Please design the fixed body of a cycloidal robot reducer, 500 a year. It holds the ring pins and both main bearings, and takes 100 N m, 300 for a moment, plus 150 N m of tilt and 2 kN along the axis.

Depths run rearward from its front face:
- Link: 120 h7 outside, twelve M4 bolts right through on a 111 mm circle.
- Main bearings, 101.6 mm outside and 6.35 wide: from 3 and from 27.7. A shim of nominally 0.5 lies in front of the rear one. Thrust pushes both outer races toward the middle.
- Forty hardened pins, 4 × 18 mm, on a 92 mm circle from 9.5 to 27.5. They go in from the rear, after discs whose orbit sweeps 91.2 mm; the discs hold them outward. The main bearings' inner races, 93.6 mm outside, turn and shut the pins in lengthwise, with faces at 9.35 and 27.7.
- Rear cover: seats at 33, with a 105 H7 bore 2.7 deep and, round its edge, a groove to 36.3 for a 1 mm O-ring. Two M3 screws reach 6 mm into the body, opposite each other on the 111 circle, midway between bolts.

The pins' places decide the lost motion. It runs greased, indoors.

The pins must stay true to both bearings, so one piece carries everything. I turn it from heat-treated 42CrMo4 tube, and grind seats and shoulders in one holding.

The bearing seats are 101.605 mm, a push fit, with shoulders at 9.35 and 27.2 to take the thrust. Forty grooves of 4.002 mm lie between them. They are reamed while the metal round them is solid, then profile-ground. The bore between them is 92 mm, the pin circle itself, so each groove is half round and open to a form wheel. It also clears the discs' 91.2 mm sweep. Ahead of the grooves the bore widens to 97.5 mm, so they run out into free space.

A 104.96 mm spigot runs back to 35.5. It centres the cover, and backs the rear bearing over its whole width. The two cover-screw holes are threaded for 8 mm from the rear.

CAD program (CadQuery, mm):

```python
"""Ring housing."""

import cadquery as cq

EDGE = 0.5  # chamfer of outer edges and of seats
LEAD_IN = 0.3  # chamfer of rings, tracks and holes that other pieces slide into
BREAK = 0.2  # chamfer of fine edges
SEAT_ROOT = 0.3
END_PLAY = 0.2  # at each end of discs and sleeves, and of the shaft in all
RELIEF = 0.5  # how far a face stands back from the turning ring of a bearing
PUSH = 0.005
FILM = 0.002  # play of rolling contacts: ring pins, rollers and sleeves are graded in steps of this
PITCH = {3: 0.5, 4: 0.7, 5: 0.8, 6: 1.0}  # ISO metric coarse threads
BODY_D, BODY_L, COVER_L = 120, 40, 7  # the outside is an h7 pilot
HOUSING_L = BODY_L - COVER_L
MOUTH_Z = 3
RIM_PCD, RIM_HOLES, RIM_HOLE_D, RIM_SINK_D = 111, 12, 4.3, 5.2  # for M4 bolts
RIM_PHASE = 180 / RIM_HOLES  # the two cover screws stand midway between bolt holes
COVER_SCREWS = 2
COVER_M = 3
COVER_THREAD_L = 8
COVER_SEAT_D, SPIGOT_Z = 105, 35.5  # a spigot backs the rear main bearing and centres the cover
SPIGOT_D = COVER_SEAT_D - 0.04  # drawn with the mean play of H7/g6; g6 itself is 104.966 to 104.988
RING_PINS = 40
PIN_PCD = 92
PIN_D = 4
PIN_L = 18
RING_BORE_D, GROOVE_D = PIN_PCD, PIN_D + FILM  # half-round grooves, open to the form wheel; the discs keep the pins in them
DISC_T, DISC_GAP, MID_Z = 7, 1, 20
CAM_Z = (MID_Z - DISC_GAP / 2 - DISC_T, MID_Z + DISC_GAP / 2 + DISC_T)  # outer faces of discs and eccentrics
CARRIER_Z = CAM_Z[1] + END_PLAY
MAIN_D = 101.6
MAIN_W = 6.35
MOUTH_D = MAIN_D + PUSH
SHIM = 0.5
MAIN_SEAT_Z = (MOUTH_Z + MAIN_W, CARRIER_Z - SHIM)  # the housing's shoulders
LAND_D, GROOVE_Z = 97.5, (MAIN_SEAT_Z[0] + RELIEF, MAIN_SEAT_Z[1])  # bore of the front shoulder, and ends of the grooves


def is_rim(edge, d, depths):
    """Whether this is a circular edge of diameter d that lies at one of these depths."""
    return (
        edge.geomType() == "CIRCLE"
        and abs(2 * edge.radius() - d) < 1e-4
        and any(abs(edge.Center().z - z) < 1e-4 for z in depths)
    )


front = cq.Workplane("XY").workplane(invert=True)
rear = cq.Workplane("XY", origin=(0, 0, HOUSING_L))
groove_end = cq.Workplane("XY", origin=(0, 0, GROOVE_Z[1]))

outside, mouth, land, bore, spigot = (d / 2 for d in (BODY_D, MOUTH_D, LAND_D, RING_BORE_D, SPIGOT_D))
housing = (
    cq.Workplane("XZ")
    .polyline([
        (mouth, EDGE), (mouth + EDGE, 0), (outside - EDGE, 0), (outside, EDGE), (outside, HOUSING_L - BREAK), (outside - BREAK, HOUSING_L),
        (spigot, HOUSING_L), (spigot, SPIGOT_Z - LEAD_IN), (spigot - LEAD_IN, SPIGOT_Z), (mouth + LEAD_IN, SPIGOT_Z), (mouth, SPIGOT_Z - LEAD_IN),
        (mouth, MAIN_SEAT_Z[1]), (bore, GROOVE_Z[1]), (bore, GROOVE_Z[0]), (land, GROOVE_Z[0]),
        (land, MAIN_SEAT_Z[0]), (mouth, MAIN_SEAT_Z[0]),
    ])
    .close()
    .revolve(360, (0, 0, 0), (0, 1, 0))
    .edges()
    .filter(lambda e: is_rim(e, MOUTH_D, MAIN_SEAT_Z))
    .fillet(SEAT_ROOT)
)
# Grooves for the ring pins, which go in from the rear
housing = (
    housing.copyWorkplane(groove_end)
    .polarArray(PIN_PCD / 2, 0, 360, RING_PINS)
    .cskHole(GROOVE_D, PIN_D + 2 * LEAD_IN, 90, PIN_L)
)
housing = (
    housing.copyWorkplane(front)
    .polarArray(RIM_PCD / 2, RIM_PHASE, 360, RIM_HOLES)
    .cskHole(RIM_HOLE_D, RIM_SINK_D, 90, HOUSING_L)
)
# The two extra holes end in threads for the cover screws
housing = (
    housing.copyWorkplane(front)
    .polarArray(RIM_PCD / 2, 0, 360, COVER_SCREWS)
    .cskHole(RIM_HOLE_D, RIM_SINK_D, 90, HOUSING_L - COVER_THREAD_L)
)
housing = (
    housing.copyWorkplane(rear)
    .polarArray(RIM_PCD / 2, 0, 360, COVER_SCREWS)
    .cskHole(COVER_M, COVER_M + PITCH[COVER_M], 90, COVER_THREAD_L)
)

result = housing
```
